A toy's body hangs from its wheel axle at several points. This part is the outermost support on one side. All heights are from the axle's centre line, and the part is centred on it fore and aft.

- Axle: 2.0 mm steel, turning at up to 1,030 rpm, without grease. At assembly a knurl near its end, up to 2.17 mm over the crests, has to pass through this part's hole.
- Deck: its underside is at -9 mm and its top at -6.5 mm. The slot for this part is 7.9 mm long and 2.4 mm wide. The part goes in from below by hand, and the deck must rest on it.
- A 5 mm collar turns against its outer face, with 0.5 mm of play.
- Load: 14 N down from the deck, when a hand presses on the toy.
- Below the deck there is room down to -20 mm, and 10 mm to front and rear.
- Used indoors. Yearly need: 20,000.

The slot is 2.4 mm wide, so a 2.5 mm plywood plate grips in it. Laser cutting gives outline and bearing hole in one pass.

An upright 8 mm wide, round at the top, stands in the slot. Its 2.2 mm hole is centred 0.1 mm low, so the axle bears on the hole's top at the datum height. That leaves 3 mm of wood above the hole and 2.9 mm at each side. The knurl passes with 2.2 - 2.17 = 0.03 mm to spare. In a hole cut 0.05 mm too small its crests would press 0.01 mm into the wood on each side, and the axle can still be pushed through by hand. At 14 N the sides see 14 / (2 x 2.9 x 2.5) = 1 MPa, and the axle presses on the top of the hole with 14 / (2 x 2.5) = 2.8 MPa. Even if a third of the thickness bore it all, that would be 8.4 MPa, against some 30 MPa for basswood along the grain, so plain wood will do as the bearing for a light toy.

Friction alone shouldn't carry the deck. A foot of 13 x 2.5 mm under it gives a shoulder of 2.5 mm at each end, and it also stops the part at the right height. Its lower corners are rounded to 1.5 mm.

The model, in build123d:

```python
"""Far lug. Third bearing of the axle; the deck lies on its foot."""

from build123d import *

PLY = 2.5  # three-ply basswood, ordered sanded to this thickness
AXLE_D = 2
AXLE_HOLE = 2.2
AXLE_HOLE_Z = (AXLE_D - AXLE_HOLE) / 2  # the body hangs by the tops of its holes
DECK_TOP = -6.5
DECK_UNDER = DECK_TOP - PLY
LUG_CORNER_R = 1.5
FAR_LUG_W = 8
FAR_LUG_FOOT = (13, 2.5)  # width and height under the deck
BELOW = (Align.CENTER, Align.MAX)

with BuildPart() as lug:
    with BuildSketch() as outline:
        with Locations((0, DECK_UNDER)):
            Rectangle(*FAR_LUG_FOOT, align=BELOW)
        fillet(outline.vertices().group_by(Axis.Y)[0], LUG_CORNER_R)
        Rectangle(FAR_LUG_W, -DECK_UNDER, align=BELOW)
        Circle(FAR_LUG_W / 2)
        with Locations((0, AXLE_HOLE_Z)):
            Circle(AXLE_HOLE / 2, mode=Mode.SUBTRACT)
    extrude(amount=PLY)

result = lug.part
```
